Between a small servo motor and the strain wave reducer above it we need a piece that joins and centres them and keeps the reducer's grease in. The motor hangs below and weighs 0.35 kg; its peak torque is 0.48 N m.

Measure down from the reducer's rear face, in mm. The reducer has a pilot 38.96 across, 2 long, and four M3 threads on a 60 circle at 45°. Its 16 mm coupling hub ends 11.2 down, with a set screw 7 down that must be reached from one side by a key. The motor has a 29.96 pilot, 2.5 long, and four 4.3 holes on a 46 circle at 45°; its shaft has its own oil seal. The assembly must pass a 58 × 53 opening. Grease inside, up to 60 °C. Build 120 a year.

The hub's end and the motor's pilot settle the thickness: 11.2 + 2.5 mm, plus 0.3 mm of clearance, makes 14 mm. I mill it from 6061-T6 plate, 50 mm square with its corners cut to 68 mm, which passes the opening.

Both seats, 39 mm for the reducer and 30 mm for the motor, are bored in one set-up, so the two shafts line up. The space round the hub is packed with grease.

Each face has an O-ring groove 1.15 mm deep for a 1.5 mm cord, a squeeze of 23%. The motor's M4 threads are blind, so grease cannot pass along the screws; the reducer's M3 screws run outside the O-rings. A single M4 hole in one side, 7 mm up, lets the key reach the set screw. Its mouth is countersunk for a sealing screw.

CAD program (CadQuery, mm):

```python
"""Motor adapter. z = 0 is the motor's face; the reducer's rear face lies at z = 14."""

import math
import cadquery as cq

PITCH = {3: 0.5, 4: 0.7, 5: 0.8, 6: 1.0, 8: 1.25}
TAP_DRILL = {3: 2.5, 4: 3.3, 5: 4.2, 6: 5.0, 8: 6.8}
CLEAR = {3: 3.4, 4: 4.5, 5: 5.5, 6: 6.6, 8: 9.0}
TAP_RUN_OUT = 3  # pitches drilled past a blind thread
DRILL_POINT = 118
EDGE = 0.3
REDUCER_SQUARE = 50
REDUCER_ACROSS = 68
REAR_PILOT_D = 39
REAR_PCD = 60
ADAPTER_T, ADAPTER_RECESS, MOTOR_TAP, PLUG_SINK_D = 14, 2.5, 8.5, 9
REDUCER_RING, MOTOR_RING, ADAPTER_GROOVE = (42, 1.5), (33, 1.5), (2, 1.15)
MOTOR_PILOT_D = 30
MOTOR_PCD = 46
SET_SCREW_RISE = ADAPTER_T / 2


def point_length(d):
    return d / 2 / math.tan(math.radians(DRILL_POINT / 2))


def drilled_depth(size, depth):
    return depth + TAP_RUN_OUT * PITCH[size]


def tapped_hole(size, depth):
    """A tapped hole going up from z = 0, over a deeper core hole that ends in the drill's point."""
    core, core_depth = TAP_DRILL[size], drilled_depth(size, depth)
    return (
        cq.Workplane("XZ")
        .polyline([
            (0, 0),
            (size / 2, 0),
            (size / 2, depth),
            (core / 2, depth),
            (core / 2, core_depth),
            (0, core_depth + point_length(core)),
        ])
        .close()
        .revolve(360, (0, 0), (0, 1))
        .val()
    )


def face_groove(o_ring, groove, z):
    """The O-ring lies against the groove's inner wall."""
    bore, (width, depth) = o_ring[0], groove
    return cq.Workplane(origin=(0, 0, z)).circle(bore / 2 + width).circle(bore / 2).extrude(-depth)


KEY_HOLE = (REDUCER_SQUARE / 2, 0, SET_SCREW_RISE)

rear = cq.Workplane("XY", origin=(0, 0, ADAPTER_T))
motor_hole = tapped_hole(4, MOTOR_TAP)

adapter = (
    cq.Workplane("XY")
    .rect(REDUCER_SQUARE, REDUCER_SQUARE)
    .extrude(ADAPTER_T)
    .intersect(cq.Workplane("XY").circle(REDUCER_ACROSS / 2).extrude(ADAPTER_T))
    .copyWorkplane(rear)
    .cboreHole(MOTOR_PILOT_D, REAR_PILOT_D, ADAPTER_RECESS)
    .faces("<Z or >Z")
    .edges("%CIRCLE")
    .filter(lambda e: e.IsClosed())
    .chamfer(EDGE)
    .cut(face_groove(REDUCER_RING, ADAPTER_GROOVE, ADAPTER_T))
    .cut(face_groove(MOTOR_RING, ADAPTER_GROOVE, ADAPTER_GROOVE[1]))
    .cut(
        cq.Workplane("XY")
        .polarArray(MOTOR_PCD / 2, 45, 360, 4)
        .eachpoint(lambda loc: motor_hole.moved(loc))
    )
    .copyWorkplane(rear)
    .polarArray(REAR_PCD / 2, 45, 360, 4)
    .hole(CLEAR[3])
    # the key's way to the set screw, M4 for its plug
    .copyWorkplane(cq.Workplane("YZ", origin=KEY_HOLE))
    .cskHole(4, PLUG_SINK_D, 90, depth=REDUCER_SQUARE / 2)
)

result = adapter
```
